- Bottom of a sensor head that clips onto a drone's back. The owner pulls it off by hand, at about 10 N.
- Datum: the underside of the head's base, at its centre; x sideways, y rearward.
- It closes the base, whose opening is 23.2 x 33.2 mm.
- A circuit board lies 2.8 mm above the datum. Thread-forming screws of 1.7 mm, with heads 3.2 mm across and 1.4 mm high, pass up through it into the base at (7.4, -12.4) and (-7.4, 12.4).
- A plug, 8 x 2 mm, comes down at (-2, -12.5).
- The drone's roof has two slots at y -2, each 5.6 mm long, from 5.95 to 8.35 mm either side of the middle.
- Outside each slot a ledge 6 mm long hangs down, its inner face at x 8.35 and its lower edge 9 mm below the datum.
- Free depth under the roof: 13 mm below the datum.
- The head weighs about 24 g and must stay on in flight.
- 100,000 a year.

The head has to hold in flight yet come off by hand, so the hooks are the real design. Two of them reach down through the slots and catch under the ledges by 0.6 mm. Each is about 1.09 mm thick and 9.4 mm long to its barb. Springing back 0.6 mm strains it by 1.5 x 1.09 x 0.6 / 9.4² = 1.1%, which ABS stands repeatedly.

The barb's back slopes, so a straight pull pushes the hook inward and no release button is needed. The hooks taper from about 5 mm wide at the root to 4 at the tip.

The plate is 1.2 mm thick and 23.0 x 32.6 mm. It is short at the rear, which leaves room for the gate's stub inside the base. Two cups rise to the board and clamp it when the screws go in, so it needs no fixings of its own.

Two windows beside the hooks let the mould form the barbs without slides.

The model, in CadQuery:

```python
"""Laser foot. The brief's datum lies at (0, -15, 71.4) here; z points up."""

import math
import cadquery as cq

WALL = 1.2                      # thickness of the plate
THIN = 1.1                      # wall of the base that the plate closes
SHUT_OFF = 3.0                  # draft of edges along which the mould's halves shut on each other
GATE_FLAT = 0.4                 # room for a gate's stub, where the next piece lies close
CLEAR_D = 1.9
HEAD_D = 3.5
CUP_D = 5.4
GRIP = 1.2
BASE_Y = -15
BASE_W, BASE_L, BASE_Z = 25.4, 35.4, 71.4
LASER_BOARD_Z = 74.2
LASER_SCREWS = [(7.4, -27.4), (-7.4, -2.6)]
PLUG_AT, HOOK_X, HOOK_Y, HOOK_Z = (-2, -27.5), 8.2, -17, 62.4
BARB, BARB_RAMP = 0.6, 55       # its back slopes, so that a pull of about 10 N takes the head off


def lean(height, draft):
    """How far a drafted wall leans in over that height."""
    return abs(height) * math.tan(math.radians(draft))


def boss(d, tip, root, draft=0.6):
    """Bosses or pockets at the screws, d across at the tip and growing toward the root."""
    return (
        cq.Workplane("XY", origin=(0, 0, root))
        .pushPoints(LASER_SCREWS)
        .circle(d / 2 + lean(tip - root, draft))
        .extrude(tip - root, taper=draft)
    )


BARB_X, BARB_Z = HOOK_X + 0.15 + BARB, HOOK_Z + 0.1 - (BARB + 0.07) / math.tan(math.radians(BARB_RAMP))       # the barb's tip


def tapered(profile):
    """A hook's profile (x, z), on both sides, narrowing toward its tip."""
    low, high = 1.9, 1.9 + lean(20, SHUT_OFF)
    ends = (
        cq.Workplane("YZ", origin=(0, HOOK_Y, 0))
        .polyline([(low, BARB_Z - 3), (high, BARB_Z + 17), (-high, BARB_Z + 17), (-low, BARB_Z - 3)])
        .close()
        .extrude(20, both=True)
    )
    return (
        cq.Workplane("XZ", origin=(0, HOOK_Y, 0))
        .polyline(profile)
        .close()
        .extrude(4, both=True)
        .intersect(ends)
        .mirror("YZ", union=True)
    )


def hook_windows():
    """Steel passes through these to form the barbs' backs."""
    top, out = BASE_Z + 4, BARB_X + 0.3
    return tapered([
        (out + lean(top - BARB_Z, SHUT_OFF), top),
        (out, BARB_Z),
        (BARB_X, BARB_Z),
        (HOOK_X + 0.08, HOOK_Z + 0.1),
        (HOOK_X - 0.07, top),
    ])


def foot_holes():
    """Pockets for the screws' heads, and the clearance holes beyond them."""
    clearance = (
        cq.Workplane("XY", origin=(0, 0, BASE_Z - 1))
        .pushPoints(LASER_SCREWS)
        .circle(CLEAR_D / 2)
        .extrude(LASER_BOARD_Z - BASE_Z + 2)
    )
    return boss(HEAD_D, LASER_BOARD_Z - GRIP, BASE_Z - 1).union(clearance)


def make_laser_foot():
    """It closes the base, and hooks into the slots in the drone's roof."""
    low, inset = BASE_Z, THIN + 0.1
    plate = (
        cq.Sketch()
        .rect(BASE_W - 2 * inset, BASE_L - GATE_FLAT - 2 * inset)
        .vertices()
        .fillet(2.6 - inset)
    )
    hooks = tapered([
        (HOOK_X - 1.12, low + 0.5),
        (BARB_X, low + 0.5),
        (BARB_X, BARB_Z - 0.3),
        (HOOK_X - 0.1, BARB_Z - 1.9),
        (HOOK_X - 0.98, BARB_Z - 1.9),
    ])
    plug = cq.Workplane("XY", origin=(*PLUG_AT, low)).box(8.5, 2.5, 4)
    return (
        cq.Workplane("XY", origin=(0, BASE_Y - GATE_FLAT / 2, low))
        .placeSketch(plate)
        .extrude(WALL, taper=5)
        .union(boss(CUP_D, LASER_BOARD_Z, low + 0.5))
        .union(hooks)
        .cut(hook_windows())
        .cut(foot_holes())
        .cut(plug)
    )


result = make_laser_foot()
```
